At the end of a robot's forearm, 1.7 m from the shoulder, this fork lets a tool housing 60 mm wide tilt 120° each way under 120 Nm at peak, with its gears in oil. Taking the tilt axis as y and the forearm as x, in mm, it meets the forearm at x −160 (four M8 at y ±28, z ±48, two 6 mm dowels at z ±52) and holds two 72 mm taper bearing rings backed at y ±39, 62 × 5 seals inside them, and covers with nine M5 each over 120 mm wheels whose rims begin at y ±39.8. Two pinions lie along x at y ±32.9, z 14.6, each in a 30 × 14 bearing from x −98, held by a plate on two M5, and a 22 × 12 needle bearing from x −77; spur gears 36 mm apart drive them from the forearm's centre, and their play must be adjustable.

Every kilogram here costs the shoulder 1.7 × 9.81 = 17 Nm, so the fork is a sand casting in A356. Sand also gives the swing gap and the rear gear room as cast hollows.

The gap is 64 mm, 2 mm clear of the housing on each side, and its opening allows 122° of tilt. The cheeks are 22 mm thick. In each, a milled ring groove takes the wheel's rim with 1.5 mm to spare outside and 1.8 mm below. The 82 mm island inside it leaves 5 mm of wall round the bearing.

The rear dowel holes are slots, 6 mm wide and 7 mm high. Both pinions sit equally far above the centre, so sliding the fork by 0.1 mm changes both gear centres by 0.1 × 14.6 / 36 = 0.04 mm. One adjustment sets both pairs.

Pinion seats and forearm joint are machined from the rear. An 8 mm cross passage joins the oil of the gear room and both wheels.

CAD program (FreeCAD, mm):

```python
"""Wrist fork."""

import math
import FreeCAD as App
import Part
from FreeCAD import Vector

LIMITS = {1: (-180, 180), 2: (-95, 155), 3: (-180, 75), 4: (-400, 400), 5: (-120, 120), 6: (-400, 400)}
DRAFT = 1.5
LEAD_IN = 0.6
PUSH = 0.008  # play of a ring or hub that is pushed on by hand
SHIM = 0.5  # nominal; each is picked at assembly
CENTRE = ((0, 0),)
PITCH = {3: 0.5, 4: 0.7, 5: 0.8, 6: 1, 8: 1.25, 10: 1.5, 12: 1.75, 16: 2, 20: 2.5}
DRILL_POINT = 140


def sin(degrees):
    return math.sin(math.radians(degrees))


def cos(degrees):
    return math.cos(math.radians(degrees))


def tan(degrees):
    return math.tan(math.radians(degrees))


def polar(radius, angle, about=(0, 0)):
    return about[0] + radius * cos(angle), about[1] + radius * sin(angle)


def bolt_circle(diameter, count, start=0, about=(0, 0)):
    return [polar(diameter / 2, start + 360 * k / count, about) for k in range(count)]


def grid(us, vs):
    return [(u, v) for u in us for v in vs]


def point(axis, spot, level):
    """The point at that level of an axis; spot holds the two other coordinates in the order x, y, z."""
    k = "xyz".index(axis)
    return Vector(*spot[:k], level, *spot[k:2])


def along(axis, level, spot=(0, 0), turn=0):
    """A place whose z points along the axis."""
    x_dir, z_dir = point(axis, (1, 0), 0), point(axis, (0, 0), 1)
    rotation = App.Rotation(x_dir, z_dir.cross(x_dir), z_dir, "ZXY")
    return App.Placement(point(axis, spot, level), rotation * App.Rotation(Vector(0, 0, 1), turn))


def outline(axis, level, corners):
    """A polygon square to the axis; a third number at a corner rounds it."""
    places = [point(axis, c, level) for c in corners]
    spans = []
    for k, (corner, here) in enumerate(zip(corners, places)):
        if len(corner) < 3:
            spans.append((here, None, here))
            continue
        back, on = (places[k - 1] - here).normalize(), (places[(k + 1) % len(places)] - here).normalize()
        half, radius = back.getAngle(on) / 2, corner[2]
        middle = here + (back + on).normalize() * (radius / math.sin(half) - radius)
        spans.append((here + back * (radius / math.tan(half)), middle, here + on * (radius / math.tan(half))))
    edges = []
    for (start, middle, end), following in zip(spans, spans[1:] + spans[:1]):
        if middle is not None:
            edges.append(Part.Arc(start, middle, end).toShape())
        if (following[0] - end).Length > 1e-6:
            edges.append(Part.LineSegment(end, following[0]).toShape())
    return Part.Wire(edges)


def inset(corners, less):
    """The corners of a convex polygon after all its sides have moved inward."""
    places = [Vector(c[0], c[1], 0) for c in corners]
    moved = []
    for k, (corner, here) in enumerate(zip(corners, places)):
        back, on = (places[k - 1] - here).normalize(), (places[(k + 1) % len(places)] - here).normalize()
        there = here + (back + on).normalize() * (less / math.sin(back.getAngle(on) / 2))
        moved.append((there.x, there.y, *[radius - less for radius in corner[2:]]))
    return moved


def oblong(u0, u1, v0, v1, radius=0):
    return [(u, v, radius) if radius else (u, v) for u, v in ((u0, v0), (u1, v0), (u1, v1), (u0, v1))]


def oval(x, half_y, z0, z1, fullness):
    """A section across x: fullness 2 is an ellipse, 6 nearly a rectangle. Top and bottom have draft from y = 0."""
    reach = [(abs(cos(a)) ** fullness + abs(sin(a)) ** fullness) ** (-1 / fullness) for a in range(5, 365, 10)]
    places = [Vector(x, half_y * r * cos(a), (z0 + z1) / 2 + ((z1 - z0) / 2 - abs(half_y * r * cos(a)) * tan(DRAFT)) * r * sin(a))
              for r, a in zip(reach, range(5, 365, 10))]
    curve = Part.BSplineCurve()
    curve.interpolate(Points=places, PeriodicFlag=True, Parameters=[float(k) for k in range(37)])
    return Part.Wire([curve.toShape()])


def spun(profile, axis="z", spot=(0, 0)):
    """A body of revolution from (radius, level) corners."""
    body = Part.Face(outline("y", 0, profile)).revolve(Vector(0, 0, 0), Vector(0, 0, 1), 360)
    body.Placement = along(axis, 0, spot, 7)
    return body


def rod(diameter, start, end, axis="z", spot=(0, 0)):
    return spun(oblong(0, diameter / 2, start, end), axis, spot)


def boss(diameter, start, end, axis="z", spot=(0, 0), edge=2):
    """A cast boss that has the diameter at its free end."""
    root = diameter / 2 + abs(end - start) * tan(2 * DRAFT)
    return spun([(0, start), (root, start), (diameter / 2, end, edge), (0, end)], axis, spot)


def prism(axis, corners, start, end, taper=0):
    base = outline(axis, start, corners)
    if not taper:
        return Part.Face(base).extrude(point(axis, (0, 0), end - start))
    tip = outline(axis, end, inset(corners, abs(end - start) * tan(taper)))
    return Part.makeLoft([base, tip], True, True)


def slab(axis, corners, start, parting, end):
    """A prism with draft to both sides of the mould's parting."""
    return prism(axis, corners, parting, start, DRAFT).fuse(prism(axis, corners, parting, end, DRAFT)).removeSplitter()


class Cut:
    """One machined feature, from its mouth (top) to its floor along an axis, at each spot.

    kind: face (a flat), pocket, seat (a fit with a lead-in), sink (a counterbore), drill, ream or tap.
    size: a diameter, or (length, width, corner radius).
    island: what is left standing in the middle."""

    def __init__(self, kind, axis, size, top, floor, spots=CENTRE, island=0, through=False, fine=0):
        self.kind = kind
        self.axis = axis
        self.size = size
        self.top = top
        self.floor = floor
        self.spots = spots
        self.island = island
        self.through = through
        self.fine = fine

    @property
    def way(self):
        return 1 if self.top > self.floor else -1

    @property
    def depth(self):
        return abs(self.top - self.floor)

    @property
    def pitch(self):
        return self.fine or PITCH[self.size]

    def solids(self):
        if isinstance(self.size, tuple):
            length, width, radius = self.size
            corners = oblong(-length / 2, length / 2, -width / 2, width / 2)
            return [prism(self.axis, [(u + a, v + b, radius) for a, b in corners], self.top, self.floor) for u, v in self.spots]
        r, deep, cone = self.size / 2, self.depth, 0 if self.through else 1 / tan(DRILL_POINT / 2)
        if self.kind == "seat":
            steps = [(0, 0), (r + LEAD_IN, 0), (r, LEAD_IN), (r, deep), (0, deep)]
        elif self.kind in ("tap", "ream") and not self.through:
            core, more = (r - self.pitch / 2, 3 * self.pitch) if self.kind == "tap" else (r - 0.1, 1)
            core = round(2 * core + 0.001, 1) / 2
            steps = [(0, 0), (r, 0), (r, deep), (core, deep), (core, deep + more), (0, deep + more + core * cone)]
        elif self.kind == "drill":
            steps = [(0, 0), (r, 0), (r, deep), (0, deep + r * cone)]
        else:
            steps = oblong(self.island / 2, r, 0, deep)
        return [spun([(radius, self.top - self.way * down) for radius, down in steps], self.axis, spot) for spot in self.spots]


def machine(part, cuts):
    """Takes the features out of the part."""
    for holes_now in (False, True):
        tools = [tool for cut in cuts.values() if (cut.kind in ("drill", "ream", "tap")) == holes_now for tool in cut.solids()]
        if tools:
            part = part.cut(tools).removeSplitter()
    return part


def zero_mark(axis, top, floor, spot, length):
    """One of the two notches that stand in line when a joint is at zero."""
    return Cut("face", axis, (length, 3, 1.5), top, floor, [spot])


def tight(diameter):
    """An N7 seat for a bearing's outer ring."""
    return round(diameter - 0.003 * math.sqrt(diameter), 3)


WRIST_JOINT = -160
WRIST_SCREWS = grid((-28, 28), (-48, 48))
WRIST_DOWELS = grid((0,), (-52, 52))
HEAD_R, HEAD_REAR, FORK_FACE, FORK_GAP = 77, -90, 54, 32
WRIST_COVER_SCREWS = [polar(69, a) for a in (22, 67, 113, -22, -67, -113)] + grid((-78,), (-45, 0, 45))
PINION_ANGLE, TRUNNION_BEARING_Y = 24, 39
THRUST_BEARING, THRUST_X, HEAD_BEARING, HEAD_BEARING_X = (10, 30, 14), -98, (16, 22, 12), -77  # of a hypoid pinion, and their rear faces
SPUR_FLOOR, PINION_SHOULDER = THRUST_X + SHIM, THRUST_X + THRUST_BEARING[2]
HYPOID_5, HYPOID_6 = polar(36, PINION_ANGLE), polar(36, 180 - PINION_ANGLE)
HYPOID_OFFSET = HYPOID_5[1]
RETAINER_HOLES = bolt_circle(39, 2, 90)
RETAINER_SCREWS = [(y + u, z + v) for y, z in (HYPOID_5, HYPOID_6) for u, v in RETAINER_HOLES]
OIL_PASSAGE, CHEEK_PORTS = (-56.5, -4), grid((0,), (-44, 44))
WRIST_PLUG, WRIST_PLUG_Y, WRIST_PAD_X = (-136, 30), 58, -118
FORK_CUTS = {
    "joint face": Cut("face", "x", 140, WRIST_JOINT - 6, WRIST_JOINT),
    "shaft room": Cut("pocket", "x", 46, WRIST_JOINT, SPUR_FLOOR - 8),
    "spur gear room": Cut("pocket", "x", (108, 51, 21), WRIST_JOINT, SPUR_FLOOR, [(0, HYPOID_OFFSET)]),
    "forearm threads": Cut("tap", "x", 8, WRIST_JOINT, WRIST_JOINT + 17, WRIST_SCREWS),
    "dowel slots": Cut("pocket", "x", (6, 7, 3), WRIST_JOINT, WRIST_JOINT + 9, WRIST_DOWELS),  # sliding the wrist down sets the play of both spur pairs
    "pinion bearing seats": Cut("seat", "x", THRUST_BEARING[1] + PUSH, SPUR_FLOOR, PINION_SHOULDER + SHIM, [HYPOID_5, HYPOID_6]),
    "needle bearing seats": Cut("ream", "x", HEAD_BEARING[1], PINION_SHOULDER, HEAD_BEARING_X + HEAD_BEARING[2], [HYPOID_5, HYPOID_6]),
    "pinion head rooms": Cut("drill", "x", 18, PINION_SHOULDER, -42, [HYPOID_5, HYPOID_6]),
    "retainer threads": Cut("tap", "x", 5, SPUR_FLOOR, SPUR_FLOOR + 12, RETAINER_SCREWS),
    "cheek ports": Cut("tap", "z", 10, -HEAD_R - 1, -60, CHEEK_PORTS, fine=1, through=True),
    "zero mark": zero_mark("x", HEAD_R + 2, HEAD_R - 1.5, (-FORK_GAP - 4, 0), 12),
    **{f"{hand} {name}": cut for hand, s in (("left", 1), ("right", -1)) for name, cut in {
        "cover face": Cut("face", "y", (190, 200, 16), s * 66, s * FORK_FACE, [(HEAD_REAR + 94.5, 0)]),
        "wheel room": Cut("pocket", "y", 123, s * FORK_FACE, s * 38, island=82),
        "oil passage": Cut("drill", "y", 8, s * 38, s * 2, [OIL_PASSAGE], through=True),
        "bearing seat": Cut("seat", "y", tight(72), s * FORK_FACE, s * TRUNNION_BEARING_Y),
        "seal seat": Cut("seat", "y", 62, s * TRUNNION_BEARING_Y, s * (FORK_GAP - 1)),
        "cover threads": Cut("tap", "y", 5, s * FORK_FACE, s * (FORK_FACE - 12), WRIST_COVER_SCREWS),
        "equipment threads": Cut("tap", "y", 6, s * 68, s * 60, grid((WRIST_PAD_X,), (-13, 13))),
        "port face": Cut("sink", "y", 19, s * 66, s * WRIST_PLUG_Y, [WRIST_PLUG]),
        "oil port": Cut("tap", "y", 10, s * WRIST_PLUG_Y, s * 40, [WRIST_PLUG], fine=1, through=True)}.items()},
}


def head_outline(less=0):
    """The wrist's side: a round nose that tapers toward the forearm."""
    r, slope = HEAD_R - less, 8
    front, rear = r / tan(45 - slope / 2), (r + (HEAD_REAR + less) * sin(slope)) / cos(slope)
    return [(HEAD_REAR + less, -rear, 12), (r, -front, r - 0.5), (r, front, r - 0.5), (HEAD_REAR + less, rear, 12)]


def wrist_fork_skin():
    sections = [oval(x, y, -z, z, n) for x, y, z, n in ((WRIST_JOINT - 5, 65, 65, 2), (-145, 65, 64, 2.3), (-115, 64, 62, 3.4), (-84, 63, 63, 5))]
    skin = Part.makeLoft(sections, True, False, False, 8)
    skin = skin.fuse(slab("y", head_outline(-1.4), -FORK_FACE - 3, 0, FORK_FACE + 3)).removeSplitter()
    pads = [prism("y", oblong(WRIST_PAD_X - 11, WRIST_PAD_X + 11, -24, 24, 8), side * 56, side * 68, 4 * DRAFT) for side in (-1, 1)]
    return skin.fuse(pads).removeSplitter()


def wrist_fork_room():
    """The gap in which the tilt housing swings, and the spur gears' room."""
    swing = LIMITS[5][1] + 2
    room = prism("y", [(0, 0), polar(125, -swing), (110, -125 * sin(swing)), (110, 125 * sin(swing)), polar(125, swing)], -FORK_GAP, FORK_GAP)
    arm = prism("x", oblong(-FORK_GAP, FORK_GAP, -FORK_GAP, FORK_GAP, 31), 0, 120)
    room = room.fuse([arm.rotated(Vector(0, 0, 0), Vector(0, 1, 0), side * swing) for side in (-1, 1)]).removeSplitter()
    room = room.fuse(spun([(0, -FORK_GAP), (33, -FORK_GAP), (46, -12, 20), (46, 12, 20), (33, FORK_GAP), (0, FORK_GAP)], "y")).removeSplitter()
    room = room.fuse(prism("x", oblong(-51, 51, HYPOID_OFFSET - 22.5, HYPOID_OFFSET + 22.5, 18), WRIST_JOINT - 60, SPUR_FLOOR - 3)).removeSplitter()
    return room.fuse([boss(28, SPUR_FLOOR - 12, OIL_PASSAGE[0] + 4.5, "x", edge=8), rod(40, WRIST_JOINT - 50, SPUR_FLOOR - 11, "x")]).removeSplitter()


fork = wrist_fork_skin().cut(wrist_fork_room()).removeSplitter()
fork = machine(fork, FORK_CUTS)

result = fork
Part.show(result)
```
